Each leg of a 46.5 kg spray drone is a 20 mm tube that leans 20°, foot outward. This part fixes its top under the hub.

Datum: the point where the leg's axis meets the hub's flat floor. Outboard is positive.
- M4 inserts in the floor: two at −28 mm, 13 mm to each side, and two at −6 mm, 20 mm to each side.
- The floor ends about 19 mm outboard of the datum, and nearer toward front and rear.
- The leg's square end stands 9 mm down its axis. A 3.1 mm hole crosses the leg from front to rear, 17 mm down the axis from the datum.
- In a 2 g landing the foot, 514 mm down the axis, is pushed up with 228 N.
- A bent leg must come out with a hex key, while this part stays on the hub.
- All four legs must end at the same height without measuring.
- Yearly need: 12,000.

The landing wants to tear the inboard edge off the hub: 228 N act 176 mm outboard. About the flange's outboard edge, at 15 mm, they make 228 × 161 = 36,700 N mm. If the screws' pull grows with distance from that edge, the inner pair takes about 345 N each. A 2.8 mm gusset therefore ties the collar to the flange on that side. The inserts' hold is to be tested.

The collar has 3 mm walls and holds 37 mm of the leg. Two M3 screws close its slit, so the leg comes out while the 4 mm flange stays put. The leg stops on a ledge, and a 3.1 mm cross hole takes a peg that sets height and angle while the clamp is tightened.

It is moulded in glass-filled nylon. The mould parts through the slit, with a core along the leg. The flange's holes stand 20° off that core, so they are drilled in a jig.

The model, in CadQuery:

```python
"""Leg socket."""

import math
import cadquery as cq

DRAFT = 0.7
LEAN = math.tan(math.radians(DRAFT))
M3_CLEAR = 3.4
M4_CLEAR = 4.5
LEG_D = 20
LEG_LEAN = 20
COLLAR_D, SLIT, EAR_X, EAR_R, EAR_SEAT = 26, 1.6, 16.6, 4.9, 4.5
LEG_SOCKET_LENGTH, LEG_SOCKET_STOP, LEG_SOCKET_EARS, FLANGE_T = 46, 9, (-26, -39), 4
LEG_SCREWS = [(x, side * y) for x, y in ((-28, 13), (-6, 20)) for side in (1, -1)]
SETTING_HOLE, SOCKET_SETTING = 3.1, -17  # a 3 mm peg through fitting and tube places and clocks each while its clamp is tightened


def rounded(points, radii, plane="XY"):
    """A polygon with a radius of its own at each corner."""
    outline = cq.Workplane(plane)
    for i, (here, r) in enumerate(zip(points, radii)):
        corner = cq.Vector(*here)
        before, after = points[i - 1], points[(i + 1) % len(points)]
        a, b = ((cq.Vector(*p) - corner).normalized() for p in (before, after))
        half = a.getAngle(b) / 2
        start = corner + a * (r / math.tan(half))
        middle = corner + (a + b).normalized() * (r / math.sin(half) - r)
        end = corner + b * (r / math.tan(half))
        outline = outline.lineTo(start.x, start.y) if i else outline.moveTo(start.x, start.y)
        if r:
            outline = outline.threePointArc((middle.x, middle.y), (end.x, end.y))
    return outline.close()


def leaf(plan, z0, z1):
    """A level plate of that plan, its lower face rising away from y = 0."""
    reach = 60
    low = z0 + reach * LEAN
    gable = [(-reach, low), (0, z0), (reach, low), (reach, z1), (-reach, z1)]
    plate = cq.Workplane("YZ").polyline(gable).close().extrude(reach, both=True)
    return plate.intersect(plan.extrude(z1 - z0 + 1, both=True))


def clamp_ear(z):
    """A lug for a screw that draws the slit collar shut; the nut sinks into its -y end."""
    points = [(8, z - EAR_R), (EAR_X + EAR_R, z - EAR_R), (EAR_X + EAR_R, z + EAR_R), (8, z + EAR_R)]
    radii = [0, EAR_R - 0.2, EAR_R - 0.2, 0]
    back = rounded(points, radii, "XZ").extrude(EAR_SEAT + 2.2, taper=1)
    front = rounded(points, radii, "XZ").extrude(-EAR_SEAT, taper=1)
    return back.union(front)


def hexagon(flat):
    """The corners of a hexagon with its flats that far out, two of them facing along x."""
    r = flat / math.cos(math.radians(30))
    return [(r * math.cos(math.radians(a)), r * math.sin(math.radians(a))) for a in range(30, 390, 60)]


def screw_way(x, z, seat):
    """A clearance hole along y, with a seat for the head at +y and a hexagon pocket for the nut at -y."""
    way = cq.Workplane("XZ", origin=(x, 0, z)).circle(M3_CLEAR / 2).extrude(seat, both=True)
    head = cq.Solid.makeCone(3.1, 3.2, 6, cq.Vector(x, seat, z), cq.Vector(0, 1, 0))
    nut = (
        cq.Workplane("XZ", origin=(x, -seat, z))
        .polyline(hexagon(2.8))
        .close()
        .workplane(offset=6)
        .polyline(hexagon(2.8 + 6 * math.tan(math.radians(1))))
        .close()
        .loft(ruled=True)
    )
    return way.union(cq.Workplane(obj=head)).union(nut)


def collar_bore(z0, z1, slit_to):
    """The seat for a leg from its mouth at z0 to z1, and the slit."""
    lead = 0.7
    seat = (
        cq.Workplane("XZ")
        .polyline([(0, z0), (LEG_D / 2 + 0.7, z0), (LEG_D / 2, z0 + lead), (LEG_D / 2, z1), (0, z1)])
        .close()
        .revolve(360, (0, 0, 0), (0, 1, 0))
    )
    thin = SLIT / 2 - abs(slit_to - z0) * LEAN * 0.75
    slit = (
        cq.Workplane("YZ")
        .polyline([(-SLIT / 2, z0), (SLIT / 2, z0), (thin, slit_to), (-thin, slit_to)])
        .close()
        .extrude(EAR_X + EAR_R + 1)
    )
    return seat.union(slit)


def setting_hole(z):
    """Across a fitting and its tube, along y."""
    return cq.Workplane("XZ", origin=(0, 0, z)).circle(SETTING_HOLE / 2).extrude(COLLAR_D, both=True)


def tilted(body):
    """From upright to the lean of the leg."""
    return body.rotate((0, 0, 0), (0, 1, 0), -LEG_LEAN)


LEG_SOCKET_GATE = (-36.4, 0, -2.6)


def gate_pad(at):
    """A pip on a flange's end that takes the mould's gate, square to the leg."""
    pip = cq.Solid.makeCone(1.3, 1.6, 2.5, cq.Vector(0, 0, 0), cq.Vector(1, 0, 0))
    return tilted(cq.Workplane(obj=pip)).translate(at)


def leg_socket_bore():
    bore = collar_bore(-LEG_SOCKET_LENGTH, -LEG_SOCKET_STOP, LEG_SOCKET_EARS[0] + 9)
    tip, length = (LEG_D - 2.6) / 2, 5 + LEG_SOCKET_STOP
    core = cq.Solid.makeCone(tip + length * LEAN, tip, length, cq.Vector(0, 0, -LEG_SOCKET_STOP), cq.Vector(0, 0, 1))
    return tilted(bore.union(cq.Workplane(obj=core)))


def leg_socket_blank():
    """About the point where the leg's axis meets the hub's floor."""
    flange = rounded([(-35, -18), (-10, -26), (3, -26), (14.5, -9), (15, 0), (14.5, 9), (3, 26), (-10, 26), (-35, 18), (-35.4, 0)], [4, 6, 5, 4, 0, 4, 5, 6, 4, 0])
    collar = cq.Workplane("XY", origin=(0, 0, -LEG_SOCKET_LENGTH)).circle(COLLAR_D / 2).extrude(LEG_SOCKET_LENGTH + 6)
    above = cq.Workplane("XY", origin=(0, 0, -1)).box(80, 80, 30, centered=(True, True, False))
    rib = cq.Workplane("XZ").polyline([(-33, -2), (-2, -38), (0, -2)]).close().extrude(1.4, both=True, taper=DRAFT)

    socket = tilted(collar).cut(above).union(rib)
    socket = socket.union(leaf(flange, -FLANGE_T, 0)).union(gate_pad(LEG_SOCKET_GATE))
    for z in LEG_SOCKET_EARS:
        socket = socket.union(tilted(clamp_ear(z)))

    socket = socket.cut(leg_socket_bore()).cut(tilted(setting_hole(SOCKET_SETTING)))
    for z in LEG_SOCKET_EARS:
        socket = socket.cut(tilted(screw_way(EAR_X, z, EAR_SEAT)))
    return socket


screw_holes = cq.Workplane("XY").pushPoints(LEG_SCREWS).circle(M4_CLEAR / 2).extrude(-FLANGE_T)

result = leg_socket_blank().cut(screw_holes)
```
